The outermost link of a level linkage turns with a 12 mm upright shaft and leads the wrist of a limp test arm, whose axis lies 220 mm from the shaft's. With the top of the spacer ring on the shaft as datum, the shaft stands 28 mm high with a 4 mm cross hole at 14 mm, and the wrist's metal block offers a flat upright face 190 mm out, 40 mm wide and from 15 to 62 mm up, with two 4.2 mm tapping screws 27 mm apart at 34 mm that reach 14 mm into the link; nothing may hang below the datum. The arm weighs on the link with 15 N and resists with up to 65 N, level, 136 mm above the datum, the drive can twist the shaft with 8 N m, and two links are needed a year.

The level force acts high above the link and tries to tip it off its shaft. So the full 28 mm of shaft sits in a close 12.05 mm socket: with the arm's weight, 65 × 136 + 15 × 220 = 12,100 N mm gives a peak of 6 × 12,100 / (12 × 28²) = 7.7 MPa, which nylon stands.

A 4 mm cross pin, 40 mm long, carries the drive. It bears on 14 mm of nylon on each side of the shaft, so 8,000 / 26 / (4 × 14) = 5.5 MPa.

Between the ends the link is a channel 42 mm wide and 40 mm high, with 3.5 mm sides and a 4 mm roof. It rises 18 mm on the way, to meet the wrist's block. Cross walls part three pockets that are open below, so loose powder falls out after sintering in PA12. The last 20 mm stay solid for the two screws. Socket and pin hole are reamed.

The part in FreeCAD (millimetres):

```python
"""Wrist link."""

import FreeCAD as App
import Part
from FreeCAD import Vector

PILOT = {2.2: 1.7, 2.9: 2.3, 3.5: 2.8, 4.2: 3.3}
LEAD_IN = 0.4
OUTER = 220
OUTER_POCKETS = [(30, 74), (78, 122), (126, 170)]
OUTER_W = 42
OUTER_H = 40
LOW_RISE = 18
SHAFT_HOLE = 12.05
SHAFT_SOCKET = 34
KNEE_PIN, KNEE_PIN_Z = 4, 14  # across shaft and outer link
WRIST_BLOCK, WRIST_BLOCK_SCREWS = (-30, 16, 20), (-13.5, 13.5)
X, Y, Z = Vector(1, 0, 0), Vector(0, 1, 0), Vector(0, 0, 1)


def block(x0, x1, y0, y1, z0, z1, r):
    """A box between two corners, with upright edges of radius r."""
    box = Part.makeBox(x1 - x0, y1 - y0, z1 - z0, Vector(x0, y0, z0))
    upright = [e for e in box.Edges if e.BoundBox.ZLength > (z1 - z0) / 2]
    return box.makeFillet(r, upright)


def bore(start, axis, d, length):
    return Part.makeCylinder(d / 2, length, Vector(*start), axis)


def lead_in(start, axis, d):
    """A chamfer at the mouth of a bore."""
    return Part.makeCone(d / 2 + LEAD_IN, d / 2 - LEAD_IN, 2 * LEAD_IN, Vector(*start), axis)


def prism(points, low, high):
    """A polygon of (x, z) points, extruded along y from low to high."""
    corners = [Vector(x, low, z) for x, z in points]
    outline = Part.makePolygon(corners + corners[:1])
    return Part.Face(outline).extrude(Vector(0, high - low, 0))


def knee_socket(wide):
    return [
        bore((0, 0, 0), Z, SHAFT_HOLE, SHAFT_SOCKET),
        lead_in((0, 0, 0), Z, SHAFT_HOLE),
        bore((0, -wide / 2, KNEE_PIN_Z), Y, KNEE_PIN, wide),
    ]


def outer_link(end, rise):
    """A channel, open below, from the knee's shaft to x = end; the origin is on the shaft's spacer ring."""
    side = OUTER_W / 2
    body = prism([(-24, 0), (30, 0), (end, rise), (end, rise + OUTER_H), (30, OUTER_H), (-24, OUTER_H)], -side, side)
    body = body.fuse(block(-30, -20, -side - 2, side + 2, 0, OUTER_H + 2, r=2)).removeSplitter()
    for x0, x1 in OUTER_POCKETS:
        top = [(x, OUTER_H - 4 + rise * (x - 30) / (end - 30)) for x in (x1, x0)]
        body = body.cut(prism([(x0, -1), (x1, -1), *top], 3.5 - side, side - 3.5))
    for tool in knee_socket(OUTER_W):
        body = body.cut(tool)
    return body


LOW_SCREW_Z = LOW_RISE + 16

end = OUTER + WRIST_BLOCK[0]
link = outer_link(end, LOW_RISE)
for y in WRIST_BLOCK_SCREWS:
    link = link.cut(bore((end, y, LOW_SCREW_Z), -X, PILOT[4.2], 16))

result = link.removeSplitter()
Part.show(result)
```
